A syringe pump has a six-port rotary valve with a PVDF head. This part holds the head on its housing against the valve's springs. Sizes are from the valve's axis and the front of the head's flange.

- The flange is 40 mm across, with a flat 16 mm below the axis. A 33 mm boss rises from it, with a 6 mm wide scallop at each screw.
- Four screws stand at 17.5 mm radius, 36° above and below the horizontal. Seen from the front, upper right and lower left are M3 cap screws. The other two are M2.5 pan heads, 5 mm across.
- The springs push with 140 N. While the valve is off the pump, only the M2.5 screws hold it.
- PVDF creeps, so the screw load must be spread.
- Stay inside the flange's outline and within 2.6 mm of its front.
- Splashes are water, ethanol or dilute bleach, at 5 to 55 °C.
- 1,500 a year.

Two M2.5 heads bearing directly on the PVDF would put 140 N on 2 × 13.9 mm², or 5 MPa, before any tightening load. A ring spreads it over about 320 mm², a mean of 0.44 MPa.

The part is flat and needs only an outline and four holes, so it is laser-cut from 2 mm aluminium 5052-H32 sheet and anodised black. The smallest hole, 2.7 mm, is wider than the sheet is thick, so the laser can cut it to size. Bleach attacks the anodising and then pits the aluminium, so splashes of it must be rinsed off with water, not left to dry.

The bore is 33.2 mm, which leaves 0.1 mm round the boss. The M3 holes reach in to 15.9 mm radius and would break through that bore, so 5.8 mm round ears carry the metal inwards into the scallops.

The lower flat is 15 mm from the axis, 1 mm inside the head's. The bore would cut through it and leave two knife points. An 18 mm wide mouth removes them and ends the ring in square faces about 1 mm high.

The part in FreeCAD (millimetres):

```python
"""Clamp ring."""

import math
import FreeCAD as App
import Part
from FreeCAD import Vector

CLEAR = {2: 2.2, 2.5: 2.7, 3: 3.2}
VALVE_D = 40
RING_T = 2
BOSS_D = 33
SCALLOP = 6
RING_GAP = 0.1
RING_FLAT, RING_MOUTH = 15, 18
SCREW_R, SCREW_ANGLE = 17.5, 36
SCREW_X, SCREW_V = SCREW_R * math.cos(math.radians(SCREW_ANGLE)), SCREW_R * math.sin(math.radians(SCREW_ANGLE))
BRIGHT_SCREWS, BLACK_SCREWS = [(SCREW_X, SCREW_V), (-SCREW_X, -SCREW_V)], [(-SCREW_X, SCREW_V), (SCREW_X, -SCREW_V)]


def polar(radius, angle):
    return Vector(radius * math.cos(math.radians(angle)), radius * math.sin(math.radians(angle)), 0)


def arc(start, middle, end):
    return Part.Arc(start, middle, end).toShape()


def valve_outline(flat):
    """The round edge, from the flat's left end over the top to its right end."""
    x = math.sqrt((VALVE_D / 2) ** 2 - flat ** 2)
    return arc(Vector(-x, -flat, 0), Vector(0, VALVE_D / 2, 0), Vector(x, -flat, 0))


def boss_outline(gap=0):
    """The boss's edges with their scallops, from the right of the mouth round to its left."""
    radius, scallop = BOSS_D / 2 + gap, SCALLOP / 2 - gap
    # half the angle that a scallop takes from the boss
    half = math.degrees(math.acos((radius ** 2 + SCREW_R ** 2 - scallop ** 2) / (2 * radius * SCREW_R)))
    start = -math.degrees(math.acos(RING_MOUTH / 2 / radius))
    end = 180 - start
    edges = []
    for angle in (-SCREW_ANGLE, SCREW_ANGLE, 180 - SCREW_ANGLE, 180 + SCREW_ANGLE):
        a, b = angle - half, angle + half
        edges.append(arc(polar(radius, start), polar(radius, (start + a) / 2), polar(radius, a)))
        edges.append(arc(polar(radius, a), polar(SCREW_R - scallop, angle), polar(radius, b)))
        start = b
    edges.append(arc(polar(radius, start), polar(radius, (start + end) / 2), polar(radius, end)))
    return edges


def valve_screw_holes(black):
    holes = [Part.makeCylinder(CLEAR[3] / 2, RING_T + 2, Vector(x, y, -1)) for x, y in BRIGHT_SCREWS]
    holes += [Part.makeCylinder(black / 2, RING_T + 2, Vector(x, y, -1)) for x, y in BLACK_SCREWS]
    return holes


def ring_outline():
    valve = valve_outline(RING_FLAT)
    boss = boss_outline(RING_GAP)
    x = math.sqrt((VALVE_D / 2) ** 2 - RING_FLAT ** 2)
    y = -math.sqrt((BOSS_D / 2 + RING_GAP) ** 2 - (RING_MOUTH / 2) ** 2)
    left = Part.makePolygon([
        Vector(-RING_MOUTH / 2, y, 0),
        Vector(-RING_MOUTH / 2, -RING_FLAT, 0),
        Vector(-x, -RING_FLAT, 0),
    ])
    right = Part.makePolygon([
        Vector(x, -RING_FLAT, 0),
        Vector(RING_MOUTH / 2, -RING_FLAT, 0),
        Vector(RING_MOUTH / 2, y, 0),
    ])
    return Part.Face(Part.Wire(boss + left.Edges + [valve] + right.Edges))


ring = ring_outline().extrude(Vector(0, 0, RING_T))
for hole in valve_screw_holes(CLEAR[2.5]):
    ring = ring.cut(hole)

result = ring
Part.show(result)
```
